- Moving plate of two hand-tuned air capacitors. Half a turn must go from no overlap to full overlap.
- 34 per product, 10,200 a year; one pattern for both capacitors.
- Datum: shaft axis, seen from the knob end.
- Shaft: 8 mm diameter with a flat 3.3 mm from the axis. Rings of 12.7 mm diameter clamp each plate.
- The plate's middle line lies 77.1° anticlockwise from the flat's outward normal.
- Fixed plates leave slots of 1.52 mm in one capacitor and 2.94 mm in the other. Keep at least 0.4 mm of air on each side.
- The fixed plates fill the half plane from 1 mm below the axis, with a notch of 8 mm radius round the shaft.
- Their posts come within 32 mm of the axis and carry up to 1.5 kV peak.
- Overlap wanted: about 1,250 mm².

Ten thousand a year pays for a simple blanking die, and 0.61 mm aluminium sheet blanks flat. In the narrow slot it leaves (1.52 − 0.61)/2 = 0.455 mm of air a side.

The plate is a half disc of 30 mm radius. Less the notch and the 1 mm strip, it overlaps by about 1,270 mm². Its rim passes the posts with 2 mm to spare, more than the 1.165 mm gap in the wide slots.

A hub of 6.5 mm radius closes the metal round the shaft, leaving a web of at least 2.4 mm and 1.5 mm of air to the notch. The D-shaped eye has 0.05 mm of play all round, so every plate lines up on the flat. Outside corners are rounded to 1.5 mm, and tumbling takes off the burrs, because sharp points start arcs.

CAD program (CadQuery, mm):

```python
"""Rotor vane."""

import math

import cadquery as cq

FLUTES = 7
POINTER = -2 * 360 / FLUTES  # knob's pointer, two of its seven flutes clockwise from the flat's normal; the plate lies opposite
VANE_T, ROTOR_R, HUB_R, VANE_PLAY = 0.61, 30, 6.5, 0.1
SEAT_D = 8
SEAT_FLAT = 3.3

blank = (
    cq.Workplane("XY")
    .moveTo(-ROTOR_R, 0)
    .lineTo(-HUB_R, 0)
    .threePointArc((0, -HUB_R), (HUB_R, 0))
    .lineTo(ROTOR_R, 0)
    .threePointArc((0, ROTOR_R), (-ROTOR_R, 0))
    .close()
    .extrude(VANE_T)
    .edges("|Z")
    .fillet(1.5)
    .rotate((0, 0, 0), (0, 0, 1), POINTER + 90)
)

eye_r = (SEAT_D + VANE_PLAY) / 2
flat_x = SEAT_FLAT + VANE_PLAY / 2
flat_y = math.sqrt(eye_r**2 - flat_x**2)
eye = (
    cq.Workplane("XY")
    .moveTo(flat_x, -flat_y)
    .lineTo(flat_x, flat_y)
    .threePointArc((-eye_r, 0), (flat_x, -flat_y))
    .close()
    .extrude(VANE_T)
    .edges("|Z")
    .fillet(0.5)
)

result = blank.cut(eye)
```
